At each rear corner of a mower's deck lift, a crank turns the pull of a level tie rod into the lift of a hanging link. It is carried on a 28 mm hub; the link's 12 mm pin is 137 mm from the hub's axis and swings from 58 degrees below to 61 degrees above the rearward horizontal, while the rod's 10 mm pin runs 90 mm from the axis, above it, in a fork that points forward and has a slot 10 mm wide, ending 40 mm from the pin in a crown 20 mm high. With 400 made a year, each must pass on 117 N·m, its half of the actuator's stall torque, or 234 N·m if its corner alone jams, and the levers on the front shaft will copy the angle chosen here.

Both pins can lie in one plane, so this is a single flat piece: 7.94 mm S355, laser-cut and welded to its hub. The plate runs in the fork's slot with 1 mm at either side.

The angle between the arms matters most. At 88 degrees the rod's lever swings from 30 to 149 degrees, nearly evenly about the upright. It therefore stays about 30 degrees from dead centre at both ends, and the rod keeps half its leverage there.

The link's arm tapers from a 21 mm radius at the boss to 13 mm at the tip. It is lightly loaded: 854 N at the pin gives under 50 N/mm² at the root. The rod's lever has a neck of 18 mm, because at its lowest it must clear the fork's crown; 2 mm remain. If the neck ran parallel to the boss, 1.3 kN at 71 mm would give 215 N/mm² there. With this corner jammed alone the stress would double to 430 N/mm², 21% over the 355 N/mm² at which S355 yields, and the neck would bend. It therefore widens evenly from 18 mm at 45 mm from the hub's axis to 26 mm where it meets the boss. In the 234 N·m case the stress now peaks where the widening starts: 2.6 kN at 45 mm gives 273 N/mm², 23% under yield. That is still the governing section, but it holds. The crown comes nearest at 50 mm from the axis, outside the widening, so it keeps its 2 mm. The levers on the front shaft pull the same rods, and their designer is asked for the same neck.

The model, in CadQuery:

```python
"""Bell crank."""

from math import asin, cos, degrees, radians, sin
import cadquery as cq

T_ARM = 7.94
ARM = 137
ARM_TIP = 13
ARM_BOSS = 21
LEVER = 90
LEVER_TIP = 11
LEVER_NECK = 18
LEVER_FLARE = 45  # from here to the boss the neck widens, to hold when its corner alone jams
LEVER_ROOT = (16, 26)  # just inside the boss: distance from the hub's axis, width
LEVER_PHASE = 88
LINK_PIN = 12
FORK_PIN = 10
PIN_PLAY = 0.25
LIFT_SHAFT_D = 28


def polar(r, angle, centre=(0, 0)):
    return centre[0] + r * cos(radians(angle)), centre[1] + r * sin(radians(angle))


def tapered_lever(length, boss, tip, thickness):
    """A lever that tapers from its boss to its tip."""
    tangent = 90 - degrees(asin((boss - tip) / length))
    return (
        cq.Workplane("XY")
        .moveTo(*polar(boss, -tangent))
        .lineTo(*polar(tip, -tangent, (length, 0)))
        .threePointArc((length + tip, 0), polar(tip, tangent, (length, 0)))
        .lineTo(*polar(boss, tangent))
        .threePointArc((-boss, 0), polar(boss, -tangent))
        .close()
        .extrude(thickness)
    )


edge = [(LEVER_ROOT[0], LEVER_ROOT[1] / 2), (LEVER_FLARE, LEVER_NECK / 2), (LEVER, LEVER_NECK / 2)]
lever = (
    cq.Workplane("XY")
    .polyline([(x, -y) for x, y in edge] + edge[::-1])
    .close()
    .extrude(T_ARM)
    .union(cq.Workplane("XY").center(LEVER, 0).circle(LEVER_TIP).extrude(T_ARM))
    .rotate((0, 0, 0), (0, 0, 1), LEVER_PHASE)
)

plate = (
    tapered_lever(ARM, ARM_BOSS, ARM_TIP, T_ARM)
    .union(lever)
    .faces(">Z")
    .workplane(origin=(0, 0, T_ARM))
    .pushPoints([(0, 0)])
    .hole(LIFT_SHAFT_D + 0.2)
    .pushPoints([(ARM, 0)])
    .hole(LINK_PIN + PIN_PLAY)
    .pushPoints([polar(LEVER, LEVER_PHASE)])
    .hole(FORK_PIN + PIN_PLAY)
)

result = plate
```
